A crossbar ties the left and right legs of a drone's landing gear together, and this part ends the bar at each leg.

Measure from the pin that joins it to the leg's clamp, along the bar. The clamp has a fork with a 6.2 mm slot and a 4.2 mm hole for an M4 bolt. Its ears reach 6 mm past the pin and are 25 mm long, and the leg leans so that they stand 14° off square to the bar. Behind the pin, the leg's surface is 14.5 mm away. The bar is an 18 mm tube with a 1.5 mm wall. It starts 28 mm from the pin and has a 4.2 mm hole in one side at 38 mm.

A 3 g landing spreads the legs and pulls with up to 600 N. Outdoors, wet, with chemicals. 1,600 a year.

The pull of 600 N is modest; the angled fork is what shapes this part. I turn it from 6061-T6 bar and mill two flats for the tongue.

The tongue is 6 mm thick, for the 6.2 mm slot, and 15 mm wide. It ends 7 mm behind the pin, well clear of the leg. Because the ears stand at 14°, their corners reach 8.9 mm along the bar, so the 22 mm body starts at 10 mm.

At 28 mm the body steps down to a 14.8 mm spigot, 20 mm long, inside the tube's 15 mm bore. The tube butts on the shoulder. An M4 thread goes right through the spigot at 38 mm for the screw that holds the tube.

At 600 N the tongue bears on its bolt with 25 MPa, and its section beside the hole, 62 mm², sees 10 MPa. The tube's screw bears harder, with 100 MPa on the 1.5 mm wall. Tumbled and anodised.

CAD program (build123d, mm):

```python
"""Bar end."""

from collections import namedtuple
from functools import cache
from math import radians, sin, tan
from build123d import *

X, Y, Z = Vector(1, 0, 0), Vector(0, 1, 0), Vector(0, 0, 1)
SIDES = (1, -1)
G_EIGHTH, G_QUARTER = 9.73, 13.16  # pipe threads G1/8 and G1/4
PITCH = {3: 0.5, 4: 0.7, 5: 0.8, 6: 1, 8: 1.25, 10: 1.5, 12: 1.5, G_EIGHTH: 0.907, G_QUARTER: 1.337}  # M12 is the fine one
Bore = namedtuple("Bore", "at along d depth kind", defaults=["through"])  # kind: through, blind, tapped, blind tapped, reamed, blind reamed


def oblong(w, h, r=0, x=0, y=0):
    return [(x + i * w / 2, y + j * h / 2, r) for i, j in ((1, -1), (1, 1), (-1, 1), (-1, -1))]


LEG_D = 25
LEG_WALL = 2
COUPLER_L = 28
COUPLER_SPIGOT = 28
BAR_D = 18
BAR_WALL = 1.5
TONGUE_T = 6
END_D, END_BODY, END_SPIGOT, END_TONGUE, END_SCREW = 22, (10, 28), 20, 7, 38
SCARF_L = 40
SCARF_GAP = 0.2
_tip = SCARF_L - SCARF_GAP


def neighbours(points):
    return zip(points[-1:] + points[:-1], points, points[1:] + points[:1])


def area(points):
    return sum(b[0] * c[1] - c[0] * b[1] for _, b, c in neighbours(points)) / 2


def rounding(a, b, c):
    """The start, middle and end of the arc at the corner b, or the corner itself if it has no radius."""
    p, r = Vector(*b[:2]), b[2] if len(b) > 2 else 0
    u, v = (Vector(*a[:2]) - p).normalized(), (Vector(*c[:2]) - p).normalized()
    half = radians(u.get_angle(v)) / 2
    return (p + u * (r / tan(half)), p + (u + v).normalized() * (r / sin(half) - r), p + v * (r / tan(half))) if r > 0 else (p,)


def outline(points):
    """A face through the corners (x, y) or (x, y, radius)."""
    corners = [rounding(*three) for three in neighbours(list(points if area(points) > 0 else points[::-1]))]
    edges = []
    for _, here, after in neighbours(corners):
        edges += [Edge.make_three_point_arc(*here)] if len(here) == 3 else []
        edges += [Edge.make_line(here[-1], after[0])] if (here[-1] - after[0]).length > 1e-6 else []
    return Face(Wire(edges))


def prism(sketch, low, high, plane=Plane.XY, mode=Mode.ADD):
    """Extrudes a face, or a list of corners, between two heights over a plane."""
    face = outline(sketch) if isinstance(sketch, list) else sketch
    return extrude(plane.offset(low) * face, high - low, dir=plane.z_dir, mode=mode)


def cut(sketch, low, high, plane=Plane.XY):
    return prism(sketch, low, high, plane, Mode.SUBTRACT)


def turned(profile, at=(0, 0, 0), mode=Mode.ADD):
    """Revolves (radius, height) corners about an upright axis."""
    return revolve(Pos(at) * (Plane.XZ * outline(profile)), Axis(at, Z), mode=mode)


def drill(bores):
    """Holes from their mouths; a blind thread has its pilot three pitches deeper."""
    tools = []
    for b in bores:
        at, lead = Vector(b.at), 0 if "blind" in b.kind else 1
        tools.append(Solid.make_cylinder(b.d / 2, b.depth + 1 + lead, Plane(at - b.along, z_dir=b.along)))
        if b.kind == "blind tapped":
            tools[-1] += Solid.make_cylinder((b.d - PITCH[b.d]) / 2, b.depth + 3 * PITCH[b.d], Plane(at, z_dir=b.along))
    add(tools, mode=Mode.SUBTRACT)


_plug, _tip = LEG_D / 2 - LEG_WALL - 0.1, COUPLER_L / 2 + COUPLER_SPIGOT
_plug, _tip = BAR_D / 2 - BAR_WALL - 0.1, END_BODY[1] + END_SPIGOT
END_PROFILE = [(0, -END_TONGUE), (6, -END_TONGUE), (7.5, 1.5 - END_TONGUE), (7.5, END_BODY[0]), (END_D / 2 - 1, END_BODY[0]), (END_D / 2, END_BODY[0] + 1), (END_D / 2, END_BODY[1]), (_plug, END_BODY[1]), (_plug, _tip - 1), (_plug - 1, _tip), (0, _tip)]
END_BORES = [Bore((0, TONGUE_T / 2, 0), -Y, 4.2, TONGUE_T), Bore((-_plug, 0, END_SCREW), X, 4, 2 * _plug, "tapped")]


@cache
def make_bar_end():
    with BuildPart() as part:
        turned(END_PROFILE)
        for side in SIDES:
            cut(oblong(END_D, 10, 0, 0, side * (TONGUE_T / 2 + 5)), -END_TONGUE, END_BODY[0])
        drill(END_BORES)
    return part.part


result = make_bar_end()
```
